One reducer drives the lifting gear at both ends of a cart. This shaft carries its torque to two couplings. Distances are along the shaft, from the cart's middle.

- The reducer has a hollow output, bore 25 mm, from -166 to -34, with a keyway for an 8 x 7 mm key. The shaft is pushed through it from one side.
- The coupling hubs clamp onto the shaft, have bore 25 mm, are 45 mm long and have keyways for 8 x 7 mm keys. Their outer faces, flush with the shaft's ends, lie at -231.8 and 231.8.
- Both hubs must stand at the same angle, or the two ends lift out of step.
- Torque: about 190 N m from the reducer, half to each end, reversing at every lift.
- Keys may be pressed to 100 MPa.
- Quantity: 200 a year.

The shaft has to pass right through the reducer, so it keeps one diameter over its whole 463.6 mm. It is turned from 42CrMo4 and ground to 24.96 mm, a sliding fit in the 25 mm bores.

Key length follows from the pressure. At the reducer, 190 N m on a 12.5 mm radius is 15.2 kN. A key 100 mm long bears over 92 mm of straight flank, 3 mm high, which gives 55 MPa. Each hub passes half of that; a 40 mm key sees 79 MPa even if the hub's clamp carries nothing.

All three seats are 4 mm deep and lie on one line. They are milled in one clamping, so the hubs stand at the same angle. The seats are closed at both ends, which keeps the long key in place while the shaft is pushed in. Over a seat about 21 mm of steel is left, and 95 N m gives roughly 52 MPa in torsion there.

CAD program (FreeCAD, mm):

```python
"""Sync shaft."""

import FreeCAD as App
import Part
from FreeCAD import Vector

HUB_D = 25
LINE_D = 24.96
KEY_SYNC, KEY_LONG = (8, 7, 40, 4), (8, 7, 100, 4)
SYNC_JOINT = 245  # along the shaft (z), from the cart's middle to the middle of each coupling
OLDHAM_HUB = 45
OLDHAM_DISC = 26
LIFT_X = -100


def keyseat(key, d, z):
    """A closed seat for the key on the +x side of a shaft."""
    x = d / 2 - key[3]
    r = key[0] / 2
    z0, z1 = z - key[2] / 2 + r, z + key[2] / 2 - r
    seat = Part.Wire([
        Part.LineSegment(Vector(x, r, z0), Vector(x, r, z1)).toShape(),
        Part.Arc(Vector(x, r, z1), Vector(x, 0, z1 + r), Vector(x, -r, z1)).toShape(),
        Part.LineSegment(Vector(x, -r, z1), Vector(x, -r, z0)).toShape(),
        Part.Arc(Vector(x, -r, z0), Vector(x, 0, z0 - r), Vector(x, r, z0)).toShape(),
    ])
    return Part.Face(seat).extrude(Vector(key[1], 0, 0))


SYNC_GAP = OLDHAM_DISC / 2 + 0.2  # from a coupling's middle to its hubs and the shafts' ends
SYNC_END = SYNC_JOINT - SYNC_GAP
edge = 0.5

bar = Part.makeCylinder(LINE_D / 2, 2 * SYNC_END, Vector(0, 0, -SYNC_END))
bar = bar.makeChamfer(edge, [e for e in bar.Edges if isinstance(e.Curve, Part.Circle)])

# (key, diameter, z of its middle)
seats = [
    (KEY_SYNC, HUB_D, OLDHAM_HUB / 2 - SYNC_END),
    (KEY_LONG, HUB_D, LIFT_X),
    (KEY_SYNC, HUB_D, SYNC_END - OLDHAM_HUB / 2),
]
for seat in seats:
    bar = bar.cut(keyseat(*seat))

result = bar
Part.show(result)
```
